- Holds the pilot's camera in the nose of a quadcopter, so that it can be tilted by hand and stays put. Datum: middle of the tilt axis, mm.
- Camera: 32.8 across its two pivot bosses, with an M2 thread in each. Its body, 10 deep and 20 high, turns about the axis.
- Roof: underside 18 above the axis, with M2.5 screws from above at x = ±11, 12 forward.
- Floor: 1.6 thick, top face 11.5 below the axis. It has two slots right under the axis, centred at x = ±16.95, each 1.6 wide and 8.3 long.
- Load: a 50 N knock on the lens, straight aft through the axis.
- 30,000 a year.

The camera needs two cheeks that can be drawn onto its bosses, so the bracket is a U in 1 mm aluminium 5052-H32, stamped and bent. Its inside width is 32.9 mm: 0.05 mm of play each side, which the pivot screws take up to make the friction.

A 10 mm wide web lies under the roof, with two 4.2 mm holes for pressed-in nuts. Held there alone, the knock would make 50 x 18 = 900 N mm and pry on screws 5.5 mm from the web's rear edge, about 80 N each.

So each cheek runs down past the pivot to a foot 8 mm wide, which stands in the floor's slot and ends flush underneath. The floor then takes about 30 N and the roof 20 N. At the pivot, each cheek bends under 15 N x 12.3 mm, less than 10 MPa. The pivot holes are 2.2 mm for M2 screws.

The part in FreeCAD (millimetres):

```python
"""Camera bracket. z is 0 on the web's top face, under the roof, and -y is forward.

The middle of the tilt axis is at (0, -79, -18). The heights in the constants count from 43 below the web's top face.
"""

import math
import FreeCAD as App
import Part
from FreeCAD import Vector

FLOOR_Z = 13.5
BOARD_T = 1.6
ROOF_Z = 43
BOARD_Z = FLOOR_Z - BOARD_T
M2_CLEAR = 2.2
BRACKET_SCREWS = [(x, -91) for x in (-11, 11)]
PIVOT_Y = -79
PIVOT_Z = 25
CAMERA_W = 32
BRACKET_T, BRACKET_R, BRACKET_WEB = 1, 1, (-95.5, -85.5)
FOOT_W = 8
BRACKET_CHEEK = [(BRACKET_WEB[1], 37, 2), (PIVOT_Y + FOOT_W / 2, PIVOT_Z + 3, 3), (PIVOT_Y + FOOT_W / 2, BOARD_Z, 0.8), (PIVOT_Y - FOOT_W / 2, BOARD_Z, 0.8),
                 (PIVOT_Y - FOOT_W / 2, PIVOT_Z - 6, 6), (BRACKET_WEB[0], 37, 3)]
CAMERA_BOSS = 0.4
CHEEK_PLAY = 0.05
CLINCH_HOLE = 4.2
CAMERA_HALF = CAMERA_W / 2 + CAMERA_BOSS
BRACKET_HALF = CAMERA_HALF + CHEEK_PLAY


def around(corners):
    return zip(corners[-1:] + corners, corners, corners[1:] + corners[:1])


def turns(corners):
    """Start, middle and end of the arc at each corner."""
    arcs = []
    for before, (y, z, radius), after in around(corners):
        tip = Vector(0, y, z)
        a = (Vector(0, *before[:2]) - tip).normalize()
        b = (Vector(0, *after[:2]) - tip).normalize()
        half = a.getAngle(b) / 2
        reach = radius / math.tan(half)
        arcs.append((tip + a * reach, tip + (a + b).normalize() * (radius / math.sin(half) - radius), tip + b * reach))
    return arcs


def rounded(corners):
    """The face inside a list of corners (y, z, radius)."""
    edges = []
    for (_, one, two), corner in zip(around(turns(corners)), corners):
        if corner[2]:
            edges.append(Part.Arc(*one).toShape())
        edges.append(Part.LineSegment(one[2], two[0]).toShape())
    return Part.Face(Part.Wire(edges))


outer = BRACKET_R + BRACKET_T
front, back = BRACKET_WEB
half_width = BRACKET_HALF + BRACKET_T

# The web with its two bends
bend_x = BRACKET_HALF - BRACKET_R
diagonal = math.sqrt(0.5)


def bend(side, radius):
    """Start, middle and end of a bend's arc, from the web down to the cheek."""
    return [Vector(side * (bend_x + radius * dx), back, radius * dz - outer)
            for dx, dz in ((0, 1), (diagonal, diagonal), (1, 0))]


left_out, left_in = bend(-1, outer), bend(-1, BRACKET_R)
right_out, right_in = bend(1, outer), bend(1, BRACKET_R)
profile = Part.Wire([
    Part.LineSegment(left_out[0], right_out[0]).toShape(),
    Part.Arc(*right_out).toShape(),
    Part.LineSegment(right_out[2], right_in[2]).toShape(),
    Part.Arc(*reversed(right_in)).toShape(),
    Part.LineSegment(right_in[0], left_in[0]).toShape(),
    Part.Arc(*left_in).toShape(),
    Part.LineSegment(left_in[2], left_out[2]).toShape(),
    Part.Arc(*reversed(left_out)).toShape(),
])
web = Part.Face(profile).extrude(Vector(0, front - back, 0))

cheek = rounded([(front, -outer, 0), (back, -outer, 0)] + [(y, z - ROOF_Z, r) for y, z, r in BRACKET_CHEEK])
cheek = cheek.extrude(Vector(BRACKET_T, 0, 0))
cheeks = [cheek.translated(Vector(x, 0, 0)) for x in (BRACKET_HALF, -BRACKET_HALF - BRACKET_T)]
bracket = web.multiFuse(cheeks)

holes = [Part.makeCylinder(M2_CLEAR / 2, 2 * half_width + 2, Vector(-half_width - 1, PIVOT_Y, PIVOT_Z - ROOF_Z), Vector(1, 0, 0))]
for x, y in BRACKET_SCREWS:
    holes.append(Part.makeCylinder(CLINCH_HOLE / 2, BRACKET_T + 2, Vector(x, y, -BRACKET_T - 1)))
bracket = bracket.cut(holes).removeSplitter()

result = bracket
Part.show(result)
```
